- Job: swings the blade of a hand pipe cutter open once its ratchet is freed.
- Datum: blade bolt axis (0, 0), y toward the hook, x toward the jaw's mouth; z = 0 in the blade's middle plane.
- Post: at (5.4, −13.4), 8 mm across at its foot, from the floor at z = −13.5 up to z = −1.8.
- Fixed end: the lower side of a 2.5 mm rib that runs from (0, 0) to (45, −21).
- Moving end: the edge of the blade's tail, 2.5 mm thick, near (34, −14) when shut. The blade turns 94° clockwise about the datum.
- Push on that edge: 2 N or more when shut, and still some when open.
- When the blade is drawn out for a change, the spring must stay in place, caught by a 5.5 mm post at (−13.7, −24.1), and take up the new blade as it slides in.
- Damp, dusty. 40,000 a year.

The spring's post is not on the blade's axis, so while the blade turns 94° the spring's leg swings about 135°. That needs a soft spring with a lot of wind: 0.9 mm spring steel wire, 8.0 turns on a 10.7 mm mean diameter, wound by 190° when the blade is shut, to 8.6 turns on 10 mm. It gives about 0.41 Nmm per degree, so 78 Nmm, or 2.7 N at the blade's edge. Some 50° of wind is left when the blade is open.

So wound, the coil's bore is 9.1 mm, clear of the 8 mm post, and the coil is about 10 mm long, within the post's height.

A straight leg could slip off a 2.5 mm edge. The long leg therefore ends in a V-shaped crook that sits astride it, and a new blade enters the open V by itself. The spring is wound on a former and stress relieved. The program draws its free shape. Made to the shape in which it sits with the blade shut, it would lie at the blade's edge without any push. The free shape therefore has 190° less wrap: 2892°, or 8.0 turns, on a 10.7 mm mean diameter. Its lead is 1.17 mm, against 1.1 mm when wound, which keeps the crook at the blade's height.

Bare spring steel would rust in the damp, so the wire is bought zinc-coated. Its cut ends stay bare, but the zinc beside them protects them.

CAD program (CadQuery, mm):

```python
"""Blade spring, of zinc-coated spring steel wire, drawn in its free shape, as it is made.

The origin is on the post's axis, at the middle of the first leg's wire. To place the spring from the blade bolt,
turn it 75.2 degrees anticlockwise about z, then move it to (5.4, -13.4, -13).
Its long leg then stands 190 degrees clockwise of its seat on the shut blade, and is wound back to it.
"""

from math import cos, radians, sin
import cadquery as cq


def polar(r, angle):
    return r * cos(radians(angle)), r * sin(radians(angle))


BLADE_SPRING = (0.9, 5, 1.1, 14, 3082, 26.5, (2, 1.8, 4), 190)  # as it sits with the blade shut: wire, coil radius, lead, first leg, wrap, second leg, hook (radius, length, tip), and the degrees it is wound by when the blade is shut
CROOK = 40  # its hook leans so far back and its tip as far forward: a V that sits astride the blade's edge


def spring_path(spring):
    """A torsion spring's middle line. The first leg runs along +Y onto the coil; the second ends in a hook along +Z, which a tip makes into a crook."""
    _, r, lead, first, wrap, second, hook, _ = spring
    bend, length, tip = hook
    up, out = polar(1, CROOK)
    lap = bend * out / up
    height = lead * wrap / 360

    leg = cq.Edge.makeLine(cq.Vector(r, -first, 0), cq.Vector(r, 0, 0))
    coil = cq.Wire.makeHelix(lead, height, r)
    coil_end = cq.Vector(*polar(r, wrap), height)
    knee = coil_end + cq.Vector(*polar(second + bend, wrap + 90), 0)
    top = knee + cq.Vector(*polar(-out, wrap), up) * (bend + length + lap)
    end = top + cq.Vector(*polar(out, wrap), up) * (lap + tip)
    crook = cq.Wire.makePolygon([coil_end, knee, top, end]).fillet(bend)
    return cq.Wire.assembleEdges([leg, *coil.Edges(), *crook.Edges()])


wire, r, lead, first, wrap, *ends, wind = BLADE_SPRING
slack = wrap / (wrap - wind)  # unwound, the same wire makes fewer and wider turns over the same height
spring = (wire, r * slack, lead * slack, first, wrap - wind, *ends, wind)

path = spring_path(spring)
result = (
    cq.Workplane("ZX", origin=(spring[1], -spring[3], 0))
    .circle(spring[0] / 2)
    .sweep(path, transition="transformed")
)
```
